- A cap on the left side of a robot's head that holds a loudspeaker and lets its sound out.
- Datum: the head's outer surface on the speaker's axis; z points outward.
- The surface is domed, with a radius of roughly 130 mm round the head and 145 mm up and down. It has a 24 mm hole on the axis, in a 2.5 mm skin.
- The speaker is 40 mm across and 15 mm deep, with a 3 mm rim and a magnet 20 mm across behind. It faces outward, and its magnet may pass through the hole.
- The cap stays on for good, and is what guests see as an ear.
- It is wiped daily and may take a knock of 100 N.
- Yearly need: 200.

The speaker sets the height. Its magnet may sink through the head's hole, so the front of its rim can sit only 10 mm above the surface and its back 5 mm below. With a 4 mm face over it, the cap stands 14 mm above the surface on the axis. Its edge follows the dome 3 to 5 mm further down, so the piece is about 19 mm high in all.

The seat is 40.4 mm across, 0.2 mm clear all round. With an outside of 68 mm, a wall of 13.8 mm remains round it. That gives a wide ring to bond on the head and carries a knock past the speaker. The underside is cut to the head's own dome, 0.2 mm off it for adhesive.

Sound leaves through nineteen 3 mm holes in two rings round a centre one, 134 mm² together. The outer edge is chamfered and rounded, so a cloth doesn't catch.

The domed underside differs from any stock cap, so it is printed in PETG on its outer face, then painted.

CAD program (CadQuery, mm):

```python
"""Left ear."""

import math
import cadquery as cq

FACING = cq.Plane.named("XZ")  # parting plane of skirt, torso and head; its normal points forward
HEAD = [
    (1266, 30, 60, 28, 2, 0, 1), (1293, 60, 85, 58, 2, 0, 1), (1320, 80, 101, 79, 2.05, 0, 1), (1365, 103, 116, 104, 2.1, 0, 1),
    (1410, 116, 123, 119, 2.15, 0, 1), (1455, 120, 122, 123, 2.15, 0, 1), (1495, 109, 108, 112, 2.1, 0, 1), (1530, 77, 76, 80, 2, 0, 1),
    (1552, 40, 40, 43, 2, 0, 1), (1560, 7, 7, 7, 2, 0, 1)]
BOND = 0.2  # bond line on the head's skin, and slip gap round the speaker
EAR_D, EAR_HIGH, EAR_Y, EAR_Z, EAR_CHAMFER, EAR_ROUND = 68, 14, 42, 1438, 4.5, 10
SPEAKER_D = 40
SPEAKER_SEAT = 10
GRILLE_HOLE = 3


def faired(rows, count=600):
    """So many rows at even steps, on the natural cubic spline through the given ones."""
    steps = [math.dist(a[:6], b[:6]) for a, b in zip(rows, rows[1:])]
    knots, columns = [sum(steps[:k]) for k in range(len(rows))], []
    for values in zip(*rows):
        bends = [0.0] * len(rows)
        for _ in range(30):
            for k, (g, h) in enumerate(zip(steps, steps[1:]), 1):
                turn = (values[k + 1] - values[k]) / h - (values[k] - values[k - 1]) / g
                bends[k] = (6 * turn - g * bends[k - 1] - h * bends[k + 1]) / (2 * (g + h))
        column = []
        for i in range(count):
            s = knots[-1] * i / (count - 1)
            k = min(sum(knot <= s for knot in knots), len(steps)) - 1
            t = (s - knots[k]) / steps[k]
            column.append((1 - t) * values[k] + t * values[k + 1] - steps[k] ** 2 * t * (1 - t) * ((2 - t) * bends[k] + (1 + t) * bends[k + 1]) / 6)
        columns.append(column)
    return list(zip(*columns))


def arch(row, count=25):
    """Points of one section behind the parting plane, from seam to seam."""
    _, z, half, _, _, below, fullness, _, draft = row
    lean, points = math.tan(math.radians(draft)) * below / half, []
    for k in range(count):
        cos, sin = math.cos(k * math.pi / (count - 1)), math.sin(k * math.pi / (count - 1))
        radius = (abs(cos) ** fullness + abs(sin) ** fullness) ** (-1 / fullness)
        rise = radius * sin
        across = -radius * cos * (1 - lean * rise * (1 - rise) ** 2)
        points.append(cq.Vector(half * across, z, -rise * below))
    return points


def slope(line, k):
    if 0 < k < len(line) - 1:
        return line[k + 1] - line[k - 1]
    return line[1] * 4 - line[0] * 3 - line[2] if k == 0 else line[-1] * 3 - line[-2] * 4 + line[-3]


def inset_arches(rows, inset):
    """The sections, moved inward along the surface's normal. The two end sections stay flat."""
    grid, out = [arch(row) for row in rows], []
    for i, line in enumerate(grid):
        square, points = cq.Vector(0, 0, 1).cross(line[-1] - line[0]).normalized(), []
        domed = abs(slope([g[len(line) // 2] for g in grid], i).normalized().dot(square)) < 0.5
        for k, p in enumerate(line):
            along = slope([g[k] for g in grid], i)
            q = p + slope(line, k).cross(along).normalized() * inset
            if i in (0, len(grid) - 1):
                off = (q - p).dot(square)
                q = q - (square * (off + inset * (1 if i else -1)) if domed else along * (off / along.dot(square)))
            points.append(q)
        out.append(points)
    return out


def head_body(inset=0, past=2, count=30):
    """The back half of the head, with a drafted skirt that runs past the parting plane."""
    rows = faired([(-half, z, half, z, *rest) for z, half, *rest in HEAD])
    rows = [rows[round(k * (len(rows) - 1) / (count - 1))] for k in range(count)]
    wires = []
    for points in inset_arches(rows, inset):
        a, b = (cq.Vector(p.x, p.y, 0.3) for p in (points[0], points[-1]))
        out, down = (b - a).normalized() * (past * 0.07), cq.Vector(0, 0, past)
        rim = [b, b + out + down, a - out + down, a]
        section = cq.Edge.makeSpline([a, *points[1:-1], b], parameters=list(range(len(points))))
        closing = [cq.Edge.makeLine(p, q) for p, q in zip(rim, rim[1:])]
        wires.append(cq.Wire.assembleEdges([section, *closing]).moved(FACING.location))
    return cq.Solid.makeLoft(wires)


def ear_spot(body):
    """The plane that touches the head where a level line to the left leaves it; its normal points out."""
    line = cq.Edge.makeLine(cq.Vector(0, EAR_Y, EAR_Z), cq.Vector(EAR_D * 3, EAR_Y, EAR_Z))
    tip = max(line.intersect(body).Vertices(), key=lambda v: v.X)
    skin = min(body.Faces(), key=lambda f: f.distance(tip))
    point = tip.Center()
    normal = skin.normalAt(point)
    if normal.x < 0:
        normal = normal * -1
    return cq.Plane(origin=point, xDir=cq.Vector(0, 0, 1).cross(normal), normal=normal)


place = ear_spot(head_body()).location

# seat and grille
seat = (
    cq.Workplane("XY")
    .workplane(offset=SPEAKER_SEAT)
    .circle(SPEAKER_D / 2 + BOND)
    .extrude(-2 * EAR_HIGH)
)
grille = cq.Workplane("XY").workplane(offset=EAR_HIGH).circle(GRILLE_HOLE / 2)
for ring in (1, 2):
    grille = grille.polarArray(ring * 6.5, 0, 360, ring * 6).circle(GRILLE_HOLE / 2)
grille = grille.extrude(-EAR_HIGH)

result = (
    cq.Workplane("XY")
    .workplane(offset=EAR_HIGH)
    .circle(EAR_D / 2)
    .extrude(-2 * EAR_HIGH)
    .edges(">Z")
    .chamfer(EAR_CHAMFER)
    .edges("%CIRCLE")
    .edges(">>Z[-2]")
    .fillet(EAR_ROUND)
    .cut(cq.Workplane(obj=head_body(-BOND).moved(place.inverse)))
    .cut(seat)
    .cut(grille)
)
```
